- Connection point for the earth lead of a steel retort that hangs among 480 V heaters.
- Datum: the axis and underside of the retort's flange, which is Ø1080 x 30, of 316 stainless, and water-cooled.
- The part sits on the flange's rim at azimuth 114°, its own underside at height 12. The casing's top plate lies at height 0 and runs on outward below it.
- A collar, R549 to R555, surrounds the flange but is open from 97° to 119°. A water coupling, Ø20, comes out at 108°.
- The lead is 16 mm² copper, 0.3 m long, with an M10 ring lug. An M10 x 16 bolt comes from above through 3.5 mm of lug and washer. A spanner must reach it outside the collar.
- The retort is lifted straight up with the part on it.
- 60 are needed a year.

The lead must come off easily each time the retort is lifted, so its bolt belongs outside the collar. The tab reaches from the flange's rim to R590 and carries its M10 thread at R575, 20 mm beyond the collar's outer face. It is 30 wide, which leaves more than 30 mm to the water coupling and to the end of the collar's opening.

It is 316 like the flange. The two weld readily, and the contact face needs no paint that would insulate it. Stainless conducts poorly, but the path is short: 0.75 ohm mm²/m x 0.035 m / 240 mm² = 0.11 milliohm, a third of the lead's own 0.33.

The thread goes right through the 8 mm plate, so no nut has to be held underneath. The bolt's end then stands out 4.5 mm, with 7.5 left above the casing.

The tab is laser-cut, with its root hollowed to R540 to fit the rim for welding, and then drilled and tapped.

The part in build123d (millimetres):

```python
"""Earth tab. The origin lies on the flange's axis, level with the tab's underside, 12 above the flange's; x points outward at azimuth 114 degrees."""

from build123d import *

EARTH_BOLT_D = 10
FLANGE_R = 540
EARTH_TAB_R = 575
EARTH_TAB_W = 30
EARTH_TAB_T = 8
CUT = Mode.SUBTRACT

with BuildPart() as tab:
    with BuildSketch():
        with Locations((EARTH_TAB_R / 2, 0)):
            SlotCenterToCenter(EARTH_TAB_R, EARTH_TAB_W)
        Circle(FLANGE_R, mode=CUT)
        with Locations((EARTH_TAB_R, 0)):
            Circle(EARTH_BOLT_D / 2, mode=CUT)  # tapped
    extrude(amount=EARTH_TAB_T)

result = tab.part
```
